The neck of a robot's welding torch plugs into a live brass socket, but its outer steel tube must stay dead. This part sits between them. z = 0 is the front face of the neck's brass plug, and z points toward the torch.

- Socket: 21 mm bore, live to z = 18 and ending at z = 20.
- Steel tube: 17.46 mm outside, 15.06 mm inside, its end to be held 2 mm off the plug. The part is fixed to it for good.
- The conductor passes through the middle, 15 mm across with its sleeve.
- A knock on the nozzle brings up to 40 N m of bending into the socket.
- Less than 100 V; warm, with spatter and metal dust outside the socket.
- The neck is pulled out and changed by hand.
- 1,500 a year.

The job needs an insulator that bears pressure and can be cut to a close fit. Phenolic laminate rod, turned and bored, does both.

The outside is 20.96 mm, a sliding fit in the socket. The bore of 17.52 mm leaves a thin gap for adhesive round the tube, and the wall between them is 1.7 mm. If this bush took all the bending over the live 18 mm, its edge pressure would be 6 × 40,000 / (21 × 18²) = 35 MPa, which the laminate bears.

At the rear a 2 mm floor, with a 15.16 mm hole for the conductor, keeps the tube's end off the live plug. The bush is 27 mm long, so 7 mm stand out of the socket. Dust would have to bridge that length before the tube became live.

The part in FreeCAD (millimetres):

```python
"""Neck insulator."""

import FreeCAD as App
import Part
from FreeCAD import Vector

LEAD_IN = 0.5
SLIP = 0.04
NECK_START = 285
JACKET_D = 17.462
JACKET_WALL = 1.2
SOCKET_DEPTH = 55
PLUG_L = 35
GLUE = 0.06
NECK_BUSH_D = 21
NECK_BUSH_FLOOR = 2
NECK_RING_L = 7
PLUG_END = NECK_START - SOCKET_DEPTH + PLUG_L


def turned(points):
    """A round piece from the corners (radius, z) of its half section."""
    corners = [Vector(r, 0, z) for r, z in points]
    face = Part.Face(Part.makePolygon(corners + corners[:1]))
    return face.revolve(Vector(0, 0, 0), Vector(0, 0, 1), 360)


JACKET_BORE = JACKET_D - 2 * JACKET_WALL


def make_neck_insulator():
    """Bonded on the jacket, the neck's steel tube, it leads the neck's bending moment into the socket; z = 0 lies on the plug."""
    d, length, hole = NECK_BUSH_D - SLIP, NECK_START - PLUG_END + NECK_RING_L, JACKET_BORE + 0.1
    seat = JACKET_D + GLUE
    return turned([
        (hole / 2, 0),
        (d / 2 - LEAD_IN, 0),
        (d / 2, LEAD_IN),
        (d / 2, length - LEAD_IN),
        (d / 2 - LEAD_IN, length),
        (seat / 2 + 0.3, length),
        (seat / 2, length - 0.3),
        (seat / 2, NECK_BUSH_FLOOR),
        (hole / 2, NECK_BUSH_FLOOR),
    ])


result = make_neck_insulator()
Part.show(result)
```
